- Forms the 70 mm inlet of a fan and must come out again with a simple prying tool.
- Datum: the fan's axis and the seat that the ring rests on.
- Pocket: radius 40.4 mm, 1.5 mm deep.
- Six catches, 5 mm wide and 60° apart, reach in to radius 39.9. Their undersides slope at 45°, from radius 40.3 at 0.5 mm above the seat to radius 39.9 at 0.9 mm.
- Under each catch a groove, 5.5 mm wide, runs down below the seat, outside radius 38.9.
- Impeller: blade tips at radius 37.4, the blades' top edges 1.9 mm below the seat.
- A neighbouring card may begin 2.9 mm above the seat.
- Vibration at 3,000 rpm; air up to 55 °C; any plastic must be V-0.
- 20,000 a year, two to a card.

A ring that must snap in, stay quiet and come out again needs a bead that slopes both ways. The bead stands 0.4 mm proud of the 79.8 mm body. Its lower slope leads it past the catches; its upper slope lets it be pried out.

The bead's top edge sits 0.1 mm higher than the catches allow, so they press the ring on its seat and it cannot rattle. A key, 5.35 mm wide and 1.2 mm deep, drops into one catch's groove and stops the ring from turning.

The body is 2 mm thick, with a rounded inner edge where the air enters. The opening's 35 mm radius covers the outer 2.4 mm of the blades. Seven arc ribs on the face bring the height to 2.6 mm, inside the 2.9 mm available. I mould it in PC-ABS V0, with the mould parting at the bead so that neither half has an undercut.

CAD program (CadQuery, mm):

```python
"""Inlet ring."""

import math

import cadquery as cq

RING_IN, RING_R, RING_T = 35, 39.9, 2
BEAD = 0.4
BEAD_Z = 0.6
CATCH_W = 6
CATCHES = range(30, 360, 60)
ARCS, ARC_R, ARC_W, ARC_H, ARC_GAP, RING_TURN = 7, 38, 1.8, 0.6, 7.5, 92


def polar(radius, angle):
    """The point (x, y) at a radius and an angle in degrees."""
    return radius * math.cos(math.radians(angle)), radius * math.sin(math.radians(angle))


ring = (
    cq.Workplane("XZ")
    .moveTo(RING_IN, 0)
    .lineTo(RING_R, 0)
    .lineTo(RING_R + BEAD, BEAD)
    .lineTo(RING_R + BEAD, BEAD_Z)
    .lineTo(RING_R, BEAD_Z + BEAD)
    .lineTo(RING_R, RING_T - 0.3)
    .tangentArcPoint((RING_R - 0.3, RING_T), relative=False)
    .lineTo(RING_IN + 0.6, RING_T)
    .tangentArcPoint((RING_IN, RING_T - 0.6), relative=False)
    .close()
    .revolve(360, (0, 0, 0), (0, 1, 0))
)

start, end = ARC_GAP / 2, 360 / ARCS - ARC_GAP / 2
middle = (start + end) / 2
inner, outer = ARC_R - ARC_W / 2, ARC_R + ARC_W / 2
arc = (
    cq.Workplane("XY", origin=(0, 0, RING_T))
    .moveTo(*polar(inner, start))
    .threePointArc(polar(inner, middle), polar(inner, end))
    .threePointArc(
        (
            polar(ARC_R, end)[0] - ARC_W / 2 * math.sin(math.radians(end)),
            polar(ARC_R, end)[1] + ARC_W / 2 * math.cos(math.radians(end)),
        ),
        polar(outer, end),
    )
    .threePointArc(polar(outer, middle), polar(outer, start))
    .threePointArc(
        (
            polar(ARC_R, start)[0] + ARC_W / 2 * math.sin(math.radians(start)),
            polar(ARC_R, start)[1] - ARC_W / 2 * math.cos(math.radians(start)),
        ),
        polar(inner, start),
    )
    .close()
    .extrude(ARC_H)
)
for i in range(ARCS):
    ring = ring.union(arc.rotate((0, 0, 0), (0, 0, 1), i * 360 / ARCS))

# a key, which drops into a catch's groove
key = (
    cq.Workplane("XY")
    .box(1, CATCH_W - 0.65, 1.2, centered=(False, True, False))
    .translate((RING_R - 0.1 - 1, 0, -1.2))
    .rotate((0, 0, 0), (0, 0, 1), CATCHES[1] - RING_TURN)
)

result = ring.union(key)
```
